The underside of a motion platform's base has a ring-shaped cable channel that needs a lid, 20 a year. Measure from the base's centre, with 0° toward the connector panel. The channel runs from radius 170 to 226, with a branch 170 wide out to the flat edge at 305. Round it lies a rebate 3.6 deep, from radius 156 to 240 and 198 wide along the branch. M3 threads wait in its floor: at radius 163 at 0°, 120° and 240°; at radius 233 at 45°, 105°, 165°, 195°, 255° and 315°; and 275 out, 92 to each side of the branch's middle. The lid carries only cables, indoors, and nothing may touch the foundation under the base.

The lid has to bridge a 56 mm channel and its 170 mm branch, hold up a few cables and stay inside 3.6 mm. Flat 5052-H32 sheet, 3 mm thick, does that and leaves 0.6 mm over the foundation.

A laser cuts the outline, so the ring and its branch are one piece with no tooling. I keep the edge 0.4 mm inside the rebate all round. That leaves a 13.6 mm border resting on the ledge, except at the branch's open end, with the eleven screws close to its middle.

The holes are 3.4 mm, countersunk to 7 mm from below, so M3 flat heads do not stand out toward the foundation. The sinks are 1.8 mm deep and leave 1.2 mm of straight hole. They are drilled in a jig after cutting.

CAD program (FreeCAD, mm):

```python
"""Channel cover, the way up that it is fitted: z = 0 is its underside, toward the foundation. The brief's 0 degrees, toward the connector panel, lies at 30 degrees here."""

import math
import FreeCAD as App
import Part
from FreeCAD import Vector

M3_CLEAR = 3.4  # ISO 273 clearance hole
SINK_D = 7  # countersink for ISO 10642 M3
SECTORS = (0, 120, 240)  # of the three inner screws, from the connector panel
BASE_FLAT = 305
PANEL_ANGLE = 30  # the flat that carries the connectors; the base's holes are symmetric about it
COVER_R, COVER_T, COVER_W, COVER_PLAY = (156, 240), 3, 198, 0.4
COVER_SCREWS = [(163, PANEL_ANGLE + a) for a in SECTORS] + [(233, PANEL_ANGLE + a) for a in (45, 105, 165, 195, 255, 315)]
TONGUE_SCREW = (275, 92)


def polar(r, angle):
    return r * math.cos(math.radians(angle)), r * math.sin(math.radians(angle))


def turned_by(angle, x, y):
    return polar(math.hypot(x, y), math.degrees(math.atan2(y, x)) + angle)


def drilled(d, depth, mouth):
    """What a drill takes above z = 0, with a countersunk mouth."""
    sink = (mouth - d) / 2
    hole = Part.makeCylinder(d / 2, depth - sink, Vector(0, 0, sink))
    return hole.fuse(Part.makeCone(mouth / 2, d / 2, sink))


COVER_HOLES = [polar(*hole) for hole in COVER_SCREWS] + [turned_by(PANEL_ANGLE, TONGUE_SCREW[0], s * TONGUE_SCREW[1]) for s in (-1, 1)]


def channel(radii, width, end, thickness):
    """A ring with a tongue toward the connector panel."""
    disc = Part.makeCylinder(radii[1], thickness)
    tongue = Part.makeBox(end, width, thickness, Vector(0, -width / 2, 0))
    tongue = tongue.rotated(Vector(0, 0, 0), Vector(0, 0, 1), PANEL_ANGLE)
    return disc.fuse(tongue).removeSplitter().cut(Part.makeCylinder(radii[0], thickness))


cover = channel((COVER_R[0] + COVER_PLAY, COVER_R[1] - COVER_PLAY), COVER_W - 2 * COVER_PLAY, BASE_FLAT - COVER_PLAY, COVER_T)
hole = drilled(M3_CLEAR, COVER_T, SINK_D)
cover = cover.cut([hole.translated(Vector(x, y, 0)) for x, y in COVER_HOLES])

result = cover.removeSplitter()
Part.show(result)
```
